- Pushes a slider sideways to tension two steel bands in a vacuum robot.
- Datum: the axis of an M3 screw that pulls the piece down, and the piece's underside before tightening.
- Guide: 8 mm wide, closed behind the screw by a half round of R4 about its axis. Its floor is 4 mm below the datum.
- Slider: stainless, in the same guide. Its face slopes at 30° to the screw, 3 mm from the axis at datum height and farther off above.
- The slider must move at least 2 mm.
- Screw head: Ø5.5, 3 mm high; a fixed cover lies 13.5 mm above the datum.
- Force from the slider: 100 N at work, 500 N with the screw driven home, 692 N in a knock.
- It must let go when the screw is eased. Vacuum grease is allowed.
- One per arm, 200 arms a year.

Steel sliding on steel in vacuum tends to seize, so this piece is 303 stainless with a PTFE film, and it goes in greased.

The 30° slope turns the 4 mm drop into 4 × tan 30° = 2.3 mm at the slider. A 15° slope would give only 1.1 mm. The steeper slope also lets go by itself as long as friction on its two sliding faces stays below about 0.27. The price is screw pull: 58 N for 100 N at the slider, before friction.

The back is a half round, 7.9 mm wide, that bears in the guide's round end, so the slider's push goes straight into the guide and doesn't bend the screw. The height is 8 mm. The screw's hole is 3.4 mm, which leaves 1.3 mm of metal at the thin foot.

It is milled in profile with the foot up, the slope cut with a cone mill, then turned over and faced to height.

The part in CadQuery (millimetres):

```python
"""Wedge."""

import math
import cadquery as cq

M3 = 3
CLEAR = {M3: 3.4}
GUIDE_W = 8
GUIDE_PLAY = 0.1
WEDGE_ANGLE, WEDGE_AT, WEDGE_FOOT, WEDGE_Z, WEDGE_H = 30, 12.5, 3, 19.5, 8
SLIDER_W = GUIDE_W - GUIDE_PLAY


def slope_at(z):
    """How far the sloping face stands from a line WEDGE_AT off the screw's axis, on the slider's side. Here the underside is at z = WEDGE_Z."""
    return WEDGE_AT - WEDGE_FOOT - (z - WEDGE_Z) * math.tan(math.radians(WEDGE_ANGLE))


def wedge_outline():
    """The wedge seen along its screw: a round back that bears in the end of the guide."""
    r = SLIDER_W / 2
    return (
        cq.Workplane("XY")
        .moveTo(0, r)
        .lineTo(-WEDGE_AT, r)
        .lineTo(-WEDGE_AT, -r)
        .lineTo(0, -r)
        .threePointArc((r, 0), (0, r))
        .close()
    )


# The wedge seen from the side, with its sloping face
side = (
    cq.Workplane("XZ")
    .polyline([
        (slope_at(WEDGE_Z) - WEDGE_AT, 0),
        (SLIDER_W, 0),
        (SLIDER_W, WEDGE_H),
        (slope_at(WEDGE_Z + WEDGE_H) - WEDGE_AT, WEDGE_H),
    ])
    .close()
    .extrude(SLIDER_W, both=True)
)

wedge = (
    wedge_outline()
    .moveTo(0, 0)
    .circle(CLEAR[M3] / 2)
    .extrude(WEDGE_H)
    .intersect(side)
)

result = wedge
```
